Behind the bearing of a belt tensioner's pulley, this part stands still and keeps stones and spray off the seal while the pulley turns round it. Distances count from the rear face of the bearing's inner ring: the ring, 24.4 mm in diameter, is clamped with 25 kN towards a 25 mm shoulder, on a 17 mm spigot. The turning pulley has a hub lip that stands 1.5 mm to the rear, from 17 to 21.3 mm radius, rivet heads that begin 4.8 mm to the front, from 26 to 33 mm radius, and a rim of 37.5 mm inner radius that ends 8.2 mm to the rear. There are 50,000 a year, in salt spray.

The clamp between ring and shoulder is already there, so the shield's flat centre goes into it and needs no other fixing. A 17.2 mm hole fits over the spigot.

It is pressed from 0.8 mm DC01 and coated with zinc flake against salt. Outside the clamped centre the sheet sinks 3 mm to the rear, which clears the turning hub lip by 1.3 mm at the closest. Beyond the hub it rises again, to 2 mm in front of the ring's face, and stays nearly 3 mm from the rivet heads.

The edge then turns back to the rear, at 36.2 mm radius. It leaves 1.3 mm to the pulley's rim, a narrow ring for dirt to find. The steps also stiffen the thin sheet. All walls slope, so simple press tools can form them.

CAD program (CadQuery, mm):

```python
"""Rear dust shield."""

import cadquery as cq

SHIELD_T = 0.8
DISH = 3
SHIELD_BENDS = (1, 1.5)
SHIELD = [(8.6, 0), (13.6, 0), (16.6, -DISH), (26, -DISH), (28, 2), (35, 2), (37, -8)]


def pressed(line, thickness, radii):
    """A round pressing: line is one of its faces, the sheet lies to the right of it, and radii are the inner ones of its first and its other bends."""
    face = [cq.Vector(x, z, 0) for x, z in line]
    normals = [(b - a).normalized().cross(cq.Vector(0, 0, 1)) for a, b in zip(face, face[1:])]

    back = [face[0] + normals[0] * thickness]
    for b, n1, n2 in zip(face[1:], normals, normals[1:]):
        back.append(b + (n1 + n2) * (thickness / (1 + n1.dot(n2))))
    back.append(face[-1] + normals[-1] * thickness)

    outline = face + back[::-1] + face[:1]
    profile = cq.Sketch().polygon([(p.x, p.y) for p in outline])
    for i in range(1, len(line) - 1):
        left = normals[i - 1].cross(normals[i]).z > 0
        inner = radii[i != 1]
        outer = inner + thickness
        for corner, radius in (
            (face[i], inner if left else outer),
            (back[i], outer if left else inner),
        ):
            nearest = cq.selectors.NearestToPointSelector(corner.toTuple())
            profile = profile.vertices(nearest).fillet(radius).reset()

    return cq.Workplane("XZ").placeSketch(profile).revolve(360, (0, 0, 0), (0, 1, 0))


# the rim ends level with the underside of the dish
below_rim = (
    cq.Workplane("XY", origin=(0, 0, -DISH - SHIELD_T))
    .circle(SHIELD[-1][0] + 3)
    .circle(SHIELD[-3][0])
    .extrude(-10)
)

result = pressed(SHIELD, SHIELD_T, SHIELD_BENDS).cut(below_rim)
```
